Under a cargo drone's nose, a cover closes the electronics space from below and carries two cameras. From the seam with the upper cover (z = 0, y back from the tip), whose edge is about 290 mm wide in front and 394 mm behind, four M4 posts end at z = −51.5 mm, x = ±92, y = 80 and 195; a twin camera has lenses of 10 mm at x = ±62, z = −36.5 behind 15 mm glass discs and M3 threads at x = ±45, y = 41, a tilting camera hangs below on M4 bolts at x = −22 and 14, y = 62, with its cable beside it, and the airframe fills the space behind y = 227 down to z = −22, with the flanges of its arm hinges reaching down to z = −25.6 at x = ±197, y = 291. The cameras weigh under 0.2 kg, landings reach 3 g, about 40 W of heat needs air from outside, and 2,000 are needed a year for sun and rain.

Cameras of 0.2 kg at 3 g pull with 6 N, so this is a light shell shaped by what it has to clear. Moulded ASA at 2,000 a year gives windows, vents and seats in one piece and needs no paint.

The wall is 2.5 mm. The floor lies at z = −54, so its inner face meets the four posts and the screws come up from below, where a crew can reach them. Camera loads go into the same flat floor, near the front posts.

Behind y = 223, or about 198 at the outer edges, the sides are cut away down to z = −29, which leaves 4 mm in front of the airframe's body and 7 mm below it, and the floor runs on beneath it. The hinge flanges set this depth: edges at z = −26 would leave 4 mm below the body but only 0.8 mm under the flanges, which warp or shaking can close in so wide a moulding. At z = −29 almost 4 mm is left there too. The front face leans 14° downward, which gives draft and a flat seat for the glass. Slides form the two 10 mm camera openings and two 34 × 11 mm air vents from the front. Two 14 mm holes in the floor pass cables to the tilting camera.

CAD program (CadQuery, mm):

```python
"""Chin."""

from math import cos, radians, sin, tan
import cadquery as cq

CLEAR = {2.5: 2.9, 3: 3.4, 4: 4.5, 5: 5.5, 6: 6.6}
WALL = 2.5  # moulded covers
BOTH = (1, -1)
HINGE_Z = 630
MEMBER_HALF = 45
NOSE_Z = 607
CHIN = [(0, 11, 0, -90, -14), (126, 11, 0, -50, -22), (144, 30, 0, -4, -18), (0, 0, -54, 90, -90), (0, 362, 0, 90, -5), (0, 0, 30, 90, 90)]
JOWL = [(100, 0, 0, -90, -18), (128, 0, 0, -50, -25), (143, 30, 0, -4, -28), (76, 0, 0, -140, -18), (50, 60, 0, 180, -3), (0, 0, -42, 90, -90), (0, 90, 0, 90, -5),
        (0, 0, 26, 90, 90)]
CHIN_WING = [(170, 158, 0, -90, -12), (197, 0, 0, 0, -3), (0, 0, -36, 90, -90), (0, 360, 0, 90, -3), (0, 0, 22, 90, 90)]
FRAME_NOTCH = [(152, 223), (260, 164), (260, 460)]  # half plan of the room for frame member and hinges
STEREO_BASE = 124
LOW_STEREO_Z = -36.5
VENT_X, VENT_Z, VENT_SIZE = 98, -24, (34, 11)
CHIN_POSTS = [(side * 92, y) for side in BOTH for y in (80, 195)]
CAMERA_Y = 42
GIMBAL_SCREWS = [(-22, 6), (14, 6)]


def polar(r, angle):
    return r * cos(radians(angle)), r * sin(radians(angle))


def slope(angle):
    return tan(radians(angle))


def faceted(facets, inset=0, radius=0, mirrored=True):
    """A block cut by facets (x, y, z, bearing, lean): a point of the face, and the way it looks in plan and above the level."""
    block = cq.Workplane().box(1200, 1200, 1200)
    for x, y, z, bearing, lean in facets:
        nx, ny = polar(cos(radians(lean)), bearing)
        for side in BOTH if mirrored and abs(nx) > 1e-6 else (1,):
            normal = cq.Vector(side * nx, ny, sin(radians(lean)))
            plane = cq.Plane(origin=cq.Vector(side * x, y, z) - normal * inset, normal=normal)
            block = block.cut(cq.Workplane(plane).rect(4000, 4000).extrude(2500))
    if radius:
        block = block.edges().fillet(radius - inset)
    return block


def inside_corners(body, top):
    """The edges below the flat top at which two faces meet at an angle."""
    solid = body.val()

    def is_corner(edge):
        middle = edge.positionAt(0.5)
        if middle.z > top - 0.01:
            return False
        normals = [face.normalAt(middle) for face in edge.ancestors(solid, "Face").Faces()]
        return normals[0].cross(normals[-1]).Length > 0.05

    return body.edges().filter(is_corner)


DECK_Z = HINGE_Z + MEMBER_HALF - NOSE_Z
CHIN_FLOOR, CHIN_NOTCH = CHIN[3][2], DECK_Z - 2 * MEMBER_HALF - 7  # the hinge flanges reach 3.6 below the frame member


def on_facet(facet, x, z, depth=0):
    """A point on a facet that looks ahead, or so deep behind it."""
    _, y0, z0, _, lean = facet
    dy, dz = polar(depth, -lean)
    return x, y0 + (z - z0) * slope(lean) + dy, z + dz


WINDOWS = [on_facet(CHIN[0], side * STEREO_BASE / 2, LOW_STEREO_Z) for side in BOTH]
VENTS = [on_facet(JOWL[0], side * VENT_X, VENT_Z, 6) for side in BOTH]
STEREO_Y = 29
STEREO_TAPS = [(side * 45, 12) for side in BOTH]


def frame_notch(z):
    """The room that the chin leaves for the frame, from the height z to above the seam."""
    points = FRAME_NOTCH + [(-x, y) for x, y in reversed(FRAME_NOTCH)]
    return cq.Workplane("XY", origin=(0, 0, z)).polyline(points).close().extrude(2 - z, taper=-3)


def chin_skin(inset):
    jowl = faceted(JOWL, inset, 5, mirrored=False)
    skin = (
        faceted(CHIN, inset, 6)
        .union(jowl)
        .union(jowl.mirror("YZ"))
        .union(faceted(CHIN_WING, inset, 7))
        .cut(cq.Workplane("XY", origin=(0, 0, inset)).rect(1200, 1200).extrude(100))
    )
    return inside_corners(skin, inset).fillet(WALL / 2)


def make_chin():
    holes = [
        (CHIN_POSTS, CLEAR[4]),
        ([(x, y + STEREO_Y) for x, y in STEREO_TAPS], CLEAR[3]),
        ([(x, y + CAMERA_Y + 14) for x, y in GIMBAL_SCREWS], CLEAR[4]),
        ([(side * 52, CAMERA_Y + 30) for side in BOTH], 14),
    ]
    chin = chin_skin(0).cut(chin_skin(WALL)).cut(frame_notch(CHIN_NOTCH))

    # openings that a slide forms from the front
    for x, y, z in VENTS:
        chin = chin.cut(cq.Workplane("XZ", origin=(x, y + 9, z)).slot2D(*VENT_SIZE).extrude(y + 70))
    for x, y, z in WINDOWS:
        chin = chin.cut(cq.Workplane("XZ", origin=(x, y + 9, z)).circle(5).extrude(y + 70))

    for points, d in holes:
        chin = chin.cut(cq.Workplane("XY", origin=(0, 0, CHIN_FLOOR)).pushPoints(points).circle(d / 2).extrude(WALL))
    return chin


result = make_chin()
```
